- On each side of a crane's boom, an actuator pushes on a pin. The pin's inner end sits in the boom's cheek, its outer end in a separate ear. This part carries that ear.
- Datum: the pin's axis, at the boom's centre plane.
- The 10 mm cheek has its outer face at 60 mm. Above the pin it offers a flat from 40 mm ahead to 85 mm behind the axis.
- The 10 mm ear has its inner face at 147.5 mm.
- The actuator's eye is centred at 132 mm and is 48 mm across. It pushes with 25 kN, and 30 at peak, almost parallel to the boom.
- A gas spring's eye, 24 mm across, lies close to the cheek, 60 mm behind and 8 mm above the axis.
- 300 a year, used outdoors.

First, the ear's share. The pin rests at 55 and 152.5 mm and is loaded at 132, so at peak the ear takes 30 × 77 / 97.5 = 23.7 kN. This part hands it to the cheek.

I use a plain rectangle of S355, laser-cut, 94 mm along the boom and 87.5 mm wide, which just fills the gap between cheek and ear. It lies 40 mm above the pin's axis. That clears the actuator's eye by 16 mm and the spring's by 20.

The push bends the plate in its own plane, where it is 94 mm deep: 23.7 kN × 92.5 mm gives 99 MPa. The twist matters more. The force acts 47.5 mm below the plate's middle and makes 1.13 kN m. In 15 mm plate that is about 180 MPa of shear, and the push itself adds 25: together they reach the roughly 205 at which S355 yields in shear. In 10 mm the twist alone would make about 360. So the 15 mm modelled below is too thin for a crane: at peak it has nothing in hand. The plate must become 20 mm thick, growing upward so that both eyes stay clear. The force then acts 50 mm below its middle and makes 1.18 kN m, which is about 110 MPa, and the push adds 19: together some 130, with yield 1.6 times as high. Straight edges leave simple fillet welds on both sides.

The model, in build123d:

```python
"""Fork bridge.

x runs to the rear from the boom's pivot, so the pin's axis lies at x = -940; y runs outward from the boom's centre plane.
z = 0 is the plate's underside, 40 above the pin's axis.
"""

import math
from build123d import *

LUFF_Y = 132
LUFF_EYE_W = 30
EAR_OUT = LUFF_Y + LUFF_EYE_W / 2 + 0.5
BASE = (100, 140)
COLLAR_T = 10
BRIDGE_T = 15
BRIDGE = (-966, -872, -180)


def sin(a):
    return math.sin(math.radians(a))


def tan(a):
    return math.tan(math.radians(a))


def closed(runs, mode):
    edges = []
    for (start, middle, end), after in zip(runs, runs[1:] + runs[:1]):
        if (end - start).length > 1e-6:
            edges.append(Edge.make_line(start, end) if middle is None else Edge.make_three_point_arc(start, middle, end))
        if (after[0] - end).length > 1e-6:
            edges.append(Edge.make_line(end, after[0]))
    add(Face(Wire(edges)), mode=mode)


def outline(*corners, mode=Mode.ADD):
    """Adds a polygon to the sketch. A corner's third size is its radius or, if negative, its chamfer."""
    points, runs = [Vector(*c[:2]) for c in corners], []
    for k, (c, p) in enumerate(zip(corners, points)):
        r = c[2] if len(c) > 2 else 0
        a, b = (points[k - 1] - p).normalized(), (points[(k + 1) % len(points)] - p).normalized()
        half = a.get_angle(b) / 2
        back = r / tan(half) if r > 0 else -r
        runs.append((p + a * back, p + (a + b).normalized() * (r / sin(half) - r) if r > 0 else None, p + b * back))
    closed(runs, mode)


with BuildPart() as bridge:
    with BuildSketch():
        outline((BRIDGE[0], BASE[0] / 2 + COLLAR_T), (BRIDGE[1], BASE[0] / 2 + COLLAR_T), (BRIDGE[1], EAR_OUT), (BRIDGE[0], EAR_OUT))
    extrude(amount=BRIDGE_T)

result = bridge.part
```
